This cover closes the rod end of an air cylinder and carries its mounting. The datum is the shoulder that meets the mounting plate; plus is toward the barrel.

- Plate: 3 to 5 mm thick, hole 22.1 to 22.5 mm, held by an M22 x 1.5 nut 7 mm thick.
- Barrel: 30 mm outside, its face at +16. Inside are a 27.2 mm mouth 2.4 mm deep, for a 24.5 x 1.5 O-ring, then M27 x 1 to 9 mm deep.
- Piston bumper: lands at +24, on diameters 14.8 to 23.5.
- Rod: 9.97 mm, in a bush 10 x 12 x 10 and a 10 x 14 x 3.6 seal (free section 2.35 mm). The rod's spanner flats come to -16.
- Air: G1/8 fitting at +8, washer 14 mm, stud entering 7 mm.

Loads are 15 bar, 736 N along the axis and 70 N across the bush. Everything stays inside a 38 mm circle. We need 20,000 a year.

I turn it from 6061 bar, mill the port and flats, and anodise it black. The bush seat, seal groove and spigot are cut in one chucking to keep them in line.

The nose is 14 mm long. It holds a 5 mm plate and the nut, and stops 2 mm short of the rod's flats. Its last 1.5 mm is plain, to centre the plate.

The seal groove is 14 mm across and 4 mm wide, which squeezes the seal by about 14%. Behind it a shoulder stops the bush.

The body is 34 mm across. A flat 15 mm wide for the washer then lies 15.25 mm from the axis. The port, 8.5 mm deep, ends 0.65 mm above the 12.2 mm air room round the rod, and a 2.5 mm drilling joins them.

The spigot ends at +24. Its 24.8 mm neck squeezes the O-ring by 20%. Two flats, 30 mm apart, take a spanner.

CAD program (build123d, mm):

```python
"""Front cover."""

from build123d import *

EDGE = 0.3  # edge break
COVER_D, COVER_L = 34, 16
MOUNT_D = 22
MOUNT_CHAMFER = 1
SPIGOT_D = 27
SPIGOT_L = 8
SPIGOT_CHAMFER = 0.7
NECK_D, NECK_L = 24.8, 2.4  # O-ring groove and thread relief
PORT_D = 9.73
PORT_CORE_D = 8.8
PORT_L, PORT_THREAD_L, FEED_D = 8.5, 7.1, 2.5  # blind and tapped as deep as its floor allows; the drilling meters the air
PORT_Z = COVER_L / 2
SEAT_R = 15.25  # a flat 15 wide along the whole cover, on which the fitting seals
CAVITY_D, CAVITY_CHAMFER = 12.2, 0.5  # air room round the rod
NOSE_L = 14
COVER_AF, COVER_FLAT_L = 30, 8
LAND_D, LAND_L = 10.4, 1.5  # each side of the rod seal
GLAND_D, GLAND_L = 14, 4  # rod seal groove
BUSH_D = 12
BUSH_L = 10
GLAND_Z = LAND_L - NOSE_L
BUSH_Z = GLAND_Z + GLAND_L + LAND_L


def half_section(*points):
    """The sketch of a round piece, from (diameter, z) corners."""
    with BuildSketch(Plane.XZ) as section:
        with BuildLine():
            Polyline(*[(d / 2, z) for d, z in points], close=True)
        make_face()
    return section.sketch


def band(inner, outer, z, length):
    """The sketch of a plain ring or groove."""
    return half_section((inner, z), (outer, z), (outer, z + length), (inner, z + length))


def flats(across, z, length):
    """What two spanner flats, facing +y and -y, take away."""
    with BuildPart() as cut:
        with Locations((0, across, z), (0, -across, z)):
            Box(COVER_D, across, length, align=(Align.CENTER, Align.CENTER, Align.MIN))
    return cut.part


def cover_body():
    """Body, spigot and port: the shoulder is at z = 0, the port faces +x."""
    end = COVER_L + SPIGOT_L
    with BuildPart() as cover:
        Cylinder(COVER_D / 2, COVER_L, align=(Align.CENTER, Align.CENTER, Align.MIN), rotation=(0, 0, 180))
        chamfer(cover.edges().filter_by(GeomType.CIRCLE), EDGE)
        revolve(band(0, NECK_D, COVER_L, NECK_L), Axis.Z)
        revolve(band(0, SPIGOT_D, COVER_L + NECK_L, SPIGOT_L - NECK_L), Axis.Z)
        chamfer(cover.edges().sort_by(Axis.Z)[-1], SPIGOT_CHAMFER)
        mouth = half_section((0, end), (CAVITY_D + 2 * CAVITY_CHAMFER, end), (CAVITY_D, end - CAVITY_CHAMFER), (0, end - CAVITY_CHAMFER))
        revolve(mouth, Axis.Z, mode=Mode.SUBTRACT)
        seat = Plane.YZ.offset(SEAT_R).shift_origin((SEAT_R, 0, PORT_Z))
        split(bisect_by=seat, keep=Keep.BOTTOM)
        with Locations(seat):
            Hole(PORT_D / 2, PORT_THREAD_L)
            Hole(PORT_CORE_D / 2, PORT_L)
            Hole(FEED_D / 2, SEAT_R)
    return cover.part


seat_end, end = BUSH_Z + BUSH_L, COVER_L + SPIGOT_L
with BuildPart() as cover:
    add(cover_body())
    revolve(band(0, MOUNT_D, -NOSE_L, NOSE_L), Axis.Z)
    chamfer(cover.edges().sort_by(Axis.Z)[0], MOUNT_CHAMFER)
    bore = half_section(
        (0, -NOSE_L), (LAND_D + 2 * EDGE, -NOSE_L), (LAND_D, EDGE - NOSE_L), (LAND_D, BUSH_Z), (BUSH_D, BUSH_Z),
        (BUSH_D, seat_end), (CAVITY_D, seat_end + EDGE), (CAVITY_D, end), (0, end))
    revolve(bore, Axis.Z, mode=Mode.SUBTRACT)
    revolve(band(0, GLAND_D, GLAND_Z, GLAND_L), Axis.Z, mode=Mode.SUBTRACT)
    add(flats(COVER_AF, 0, COVER_FLAT_L), mode=Mode.SUBTRACT)

result = cover.part
```
